A square stainless tube, 110 mm outside with corners rounded to 6 mm and about 4.5 kg, drops used pipette tips through a laboratory deck and needs a collar that hangs it there and covers the gap round it. The deck opening is 112 mm square, with one M5 thread near each corner at ±66 mm from the tube's axis, and the joint must keep spilled samples out and stand daily disinfectant. The tube's outside varies with its mill tolerance, and 25 tubes a year need such a collar.

A one-piece ring would need a square hole large enough for the biggest tube, leaving an uneven gap to weld on all the others. I split the collar into four equal strips instead, 100 a year. Each is pushed against its own face of the tube, so the weld gap closes along the flat faces whatever the tolerance.

The strip is 2 mm 304, the tube's own family, so it can be TIG-welded all round. It is laser-cut flat, 129 x 20 mm, with one 6 mm corner radius. Each strip runs past one tube corner and stops 1 mm short of the next strip, so four copies turned by 90° make the ring. The tube's rounded corner leaves a hole of up to 2.5 mm at the inner end of each 1 mm joint. Hole and joint must both be filled with filler rod, or spills run through.

The 20 mm width easily covers the 1 mm gap in the deck. Metal on metal doesn't keep liquid out, so the collar and its screws are bedded in silicone. One slot of 5.5 x 6.5 mm per strip meets the deck thread, 11 mm from the tube face, so the screw head clears the weld.

A round 5.5 mm hole would fit only a tube close to its nominal size. A 110 mm tube may be about 0.9 mm over or under, which moves each strip 0.45 mm, and in a round hole the M5 screw has only 0.25 mm of room each way: it could miss by 0.2 mm. The slot's long way lies square to the tube face and gives 0.75 mm each way, and the 8.5 mm screw head still covers it. Along the face the slot gives no more than the hole, so before welding each strip is slid until its slot is 66 mm from the tube's axis; the 1 mm joint then comes out between 0.55 and 1.45 mm.

CAD program (FreeCAD, mm):

```python
"""Chute flange. One of four strips, which lie against the tube whatever its tolerance."""

import FreeCAD as App
import Part
from FreeCAD import Vector

CHUTE = 110
CHUTE_FLANGE = 150
CHUTE_SCREW = 66
CHUTE_SLOT = 6.5  # the screw slot's long way, square to the tube face: it takes up the tube's tolerance
CLEAR = {2.5: 2.9, 3: 3.4, 4: 4.5, 5: 5.5, 6: 6.6, 8: 9, 10: 11}


def slot(x, y, length, width, height):
    """A slot with round ends, its long way along y."""
    r, h = width / 2, (length - width) / 2
    p1, p2 = Vector(x + r, y + h, 0), Vector(x - r, y + h, 0)
    p3, p4 = Vector(x - r, y - h, 0), Vector(x + r, y - h, 0)
    wire = Part.Wire([
        Part.Arc(p1, Vector(x, y + h + r, 0), p2).toShape(),
        Part.LineSegment(p2, p3).toShape(),
        Part.Arc(p3, Vector(x, y - h - r, 0), p4).toShape(),
        Part.LineSegment(p4, p1).toShape(),
    ])
    return Part.Face(wire).extrude(Vector(0, 0, height))


a, b = CHUTE / 2, CHUTE_FLANGE / 2
part = Part.makeBox(b - (1 - a), b - a, 2, Vector(1 - a, a, 0))
corner = [e for e in part.Edges if (e.CenterOfMass - Vector(b, b, 1)).Length < 1e-5]
part = part.makeFillet(6, corner)
part = part.cut(slot(CHUTE_SCREW, CHUTE_SCREW, CHUTE_SLOT, CLEAR[5], 2))

result = part
Part.show(result)
```
